This piece joins a robot's base reducer to its shoulder and turns with them. Heights are from the reducer's output face; x points forward.

- Output: 70 mm across, eight M4 threads on a 58 circle from 22.5°, a 4 mm dowel hole at 90° on it. Peak torque 82 N m.
- Plastic cable sleeve: tube 22.4 across, up to +20; collar 38.9 across, 2 thick, on the output face. It must be trapped, and turned by a 3 mm pin at x −15.5.
- Fixed cap below: top at −4.
- Stop block on radius 56: 15.7 wide, corners R3.5, top at +1.5. This piece pushes it with 3 kN, touching it 15° to either side of the front.
- Shoulder: underside at +18, bore 72 × 3 deep, collar 124 across; M5 screws at (±20, ±51) and (0, ±54), 4 mm dowel at (−50, 0).
- Cable bracket: M4 at (19, 0), height +20.
- 4 mm zeroing pin passes at (58, 0).
- Yearly need: 1,500.

The seats for reducer and shoulder must run true to each other, which suits turning; 6061-T6 is strong enough for the stop. The block's flat end is 8.7 mm wide and overlaps the land by 4.5, so 3 kN gives 77 MPa.

A 70 mm recess, 3 deep, centres the part on the output and leaves 1 mm above the cap. On top, a 71.96 mm spigot centres the shoulder. The M4 heads are sunk to an 8 mm floor, clear of whatever lies above. At 82 N m they must hold 82 / 0.029 = 2.8 kN by friction, about 350 N each.

The sleeve's collar must not come between metal and metal. Its recess is 2 mm deep, but only a ledge 0.5 mm wide touches the rim; behind the rest there is 0.5 mm of relief. The turret so seats on steel.

The stop groove is 16 mm wide and 5 deep, and runs round except for the 30° land. The zeroing hole goes through that land.

The part in build123d (millimetres):

```python
"""Turret. Its z starts at the underside of the robot's base; the reducer's output face lies at z = 150."""

from collections import namedtuple
from build123d import *

LEAD = 0.5  # lead-in chamfers
PLAY = 0.04  # off the diameter of a spigot
DOWEL_GRIP = 0.02  # a hole that a dowel m6 is pressed into is reamed so much under size
ORIGIN_PIN = 4
PITCH = {2.5: 0.45, 3: 0.5, 4: 0.7, 5: 0.8, 6: 1.0, 8: 1.25}
CLEARANCE = {2.5: 2.9, 3: 3.4, 4: 4.5, 5: 5.5, 6: 6.6, 8: 9}
COUNTERBORE = {3: 6.5, 4: 7.8, 5: 9.5, 6: 11, 8: 14.5}
UP = (0, 0, 1)
DOWN = (0, 0, -1)
FRONT = (1, 0, 0)
LEFT = (0, 1, 0)
FLIP = Rot(180, 0, 0)


def seat(x, y, z, way=UP):
    """A place on a face; its z points out of the metal."""
    return Location(Plane((x, y, z), x_dir=LEFT if way[0] else FRONT, z_dir=way))


def ring(centre, circle, count, start=None):
    start = 180 / count if start is None else start
    return [centre * Rot(0, 0, start + 360 * k / count) * Pos(circle / 2, 0, 0) for k in range(count)]


Reducer = namedtuple("Reducer", "flange flange_h circle screw screws barrel barrel_h output face out_circle out_screw out_screws cover cover_top shaft")
SIZE_20 = Reducer(90, 6, 81, 4, 8, 72, 27, 56, 30, 32, 6, 6, 60, 10, 8)
SIZE_17 = Reducer(70, 6, 63, 3, 8, 56, 24, 44, 27, 27, 5, 6, 50, 10, 8)
SIZE_11 = Reducer(54, 5, 47, 3, 4, 40, 11, 26, 13.5, 14, 3, 4, 30, 7.5, 5)
Hollow = namedtuple("Hollow", "flange circle screw screws output face out_circle out_screws cover shaft bore collar")
HOLLOW_20 = Hollow(90, 81, 4, 8, 70, 18, 58, 8, 64, 30, 23, 39)
HOLLOW_17 = Hollow(80, 73, 3, 8, 60, 11, 40, 6, 54, 26, 20, 26)
SLEEVE_COLLAR_H = 2
SLEEVE_LEDGE, SLEEVE_RELIEF = 0.5, 0.5  # a link nips only the rim of a sleeve's collar, and so seats on the output's steel
OUTPUT_PINS = {HOLLOW_20: (4, 12, 6), SIZE_20: (5, 12, 6), SIZE_17: (4, 12, 6), HOLLOW_17: (4, 12, 6), SIZE_11: (3, 8, 3)}
DOG_PROUD = 0.5
J1_TRACK = 56
J1_GROOVE = 16
J1_GROOVE_R = 3.5
J1_DOG_H = 15
J1_DOG_SUNK = 9.5
J1_LAND_ARC = 30
DRUM_TOP = 132
CAP_TOP = 146
J1_ORIGIN = seat(58, 0, CAP_TOP)
J1_UNIT = seat(0, 0, DRUM_TOP)
J1_DOG_FLOOR = Pos(0, 0, CAP_TOP - J1_DOG_SUNK) * Rot(0, 0, 180)
TURRET_R, TURRET_Z, TURRET_TOP, TURRET_SPIGOT = 70, 147, 168, 72
COLLAR_R = 62
COLLAR_SEATS = [seat(x, s * y, TURRET_TOP) for x, y in ((-20, 51), (0, 54), (20, 51)) for s in (-1, 1)]
COLLAR_PIN, TURRET_TIE = seat(-50, 0, TURRET_TOP), seat(19, 0, TURRET_TOP + 2)
J1_DOG_ROOF = J1_DOG_FLOOR * Pos(0, 0, J1_DOG_H + DOG_PROUD) * FLIP
SLEEVE_PIN = seat(-15.5, 0, DRUM_TOP + HOLLOW_20.face + SLEEVE_COLLAR_H, DOWN)  # takes the J1 sleeve round with the turret


def turned(*profile):
    """A profile of points (radius, z) revolved about z."""
    with BuildPart() as part:
        with BuildSketch(Plane.XZ):
            with BuildLine():
                Polyline(*profile, close=True)
            make_face()
        revolve(axis=Axis.Z)
    return part.part


def rod(at, diameter, start, end):
    return Solid.make_cylinder(diameter / 2, end - start, Plane(at * Pos(0, 0, start)))


def cut(*shapes):
    add(list(shapes), mode=Mode.SUBTRACT)


def drill(seats, diameter, depth, above=0.0):
    cut(*[rod(s, diameter, -depth, above) for s in seats])


def tap(seats, size, depth, blind=True, above=0.0):
    """Threads at their major diameter; a blind one is drilled three pitches deeper."""
    core, end = (size - PITCH[size]) / 2, depth + 3 * PITCH[size]
    pilot = [(core, -depth), (core, -end), (0, -end)] if blind else [(0, -depth)]
    hole = turned((0, above), (size / 2, above), (size / 2, -depth), *pilot)
    cut(*[s * hole for s in seats])


def counterbore(seats, size, grip, above):
    """Holes for cap screws whose heads bear on the seats."""
    r, head = CLEARANCE[size] / 2, COUNTERBORE[size] / 2
    hole = turned((0, above), (head, above), (head, 0), (r, 0), (r, -grip), (0, -grip))
    cut(*[s * hole for s in seats])


def spot_face(at, face, height):
    cut(Solid.extrude(at * face, Plane(at).z_dir * height))


def output_pin(at, unit):
    """The dowel's place on the output face of a unit, between two screws; its z points into the output."""
    if isinstance(unit, Hollow):
        return at * Rot(0, 0, 90) * Pos(unit.out_circle / 2, 0, unit.face) * FLIP
    return at * Rot(0, 0, 90) * Pos(unit.out_circle / 2, 0, -unit.face)


def ream_for_output_pin(at, unit, depth):
    drill([output_pin(at, unit)], OUTPUT_PINS[unit][0] - DOWEL_GRIP, depth)


def collar_relief(unit):
    """The recess behind a sleeve's collar, inside the ledge that nips it."""
    return unit.collar - 2 * SLEEVE_LEDGE


def track_sector(width, start, end, corner=J1_GROOVE_R):
    """A stretch of the J1 dog's track between two angles."""
    inner, outer = [[Vector(J1_TRACK + s * width / 2, 0).rotate(Axis.Z, a) for a in (start, (start + end) / 2, end)] for s in (-1, 1)]
    with BuildSketch() as sector:
        with BuildLine():
            ThreePointArc(*outer)
            Line(outer[2], inner[2])
            ThreePointArc(*inner[::-1])
            Line(inner[0], outer[0])
        make_face()
        fillet(sector.vertices(), corner)
    return sector.sketch.face()


def turret_groove():
    return track_sector(J1_GROOVE, J1_LAND_ARC / 2 - 180, 180 - J1_LAND_ARC / 2)


def hollow_output_seats(at, unit):
    return ring(at, unit.out_circle, unit.out_screws, 22.5 if unit.out_screws == 8 else 0)


output, face, spigot, top = HOLLOW_20.output / 2, DRUM_TOP + HOLLOW_20.face, (TURRET_SPIGOT - PLAY) / 2, TURRET_TOP
inside, collar = HOLLOW_20.bore / 2, face + SLEEVE_COLLAR_H
ledge, relief = collar_relief(HOLLOW_20) / 2, collar + SLEEVE_RELIEF
with BuildPart() as part:
    add(turned((inside, relief + LEAD), (inside + LEAD, relief), (ledge, relief), (ledge, collar),
               (HOLLOW_20.collar / 2, collar), (HOLLOW_20.collar / 2, face),
               (output, face), (output, TURRET_Z + LEAD), (output + LEAD, TURRET_Z),
               (TURRET_R - LEAD, TURRET_Z), (TURRET_R, TURRET_Z + LEAD), (TURRET_R, top - 8), (TURRET_R - 2, top - 4),
               (COLLAR_R + 1, top), (spigot, top), (spigot, top + 2 - LEAD), (spigot - LEAD, top + 2), (inside, top + 2)))
    counterbore(hollow_output_seats(seat(0, 0, face + 8), HOLLOW_20), 4, 8, 15)
    tap(COLLAR_SEATS, 5, 11)
    tap([TURRET_TIE], 4, 8)
    drill([COLLAR_PIN], 4 - DOWEL_GRIP, 7)
    ream_for_output_pin(J1_UNIT, HOLLOW_20, 7)
    spot_face(J1_DOG_ROOF, turret_groove(), J1_DOG_H)
    drill([SLEEVE_PIN], 3 - DOWEL_GRIP, 7)
    drill([J1_ORIGIN], ORIGIN_PIN, 0, top - CAP_TOP)

result = part.part
```
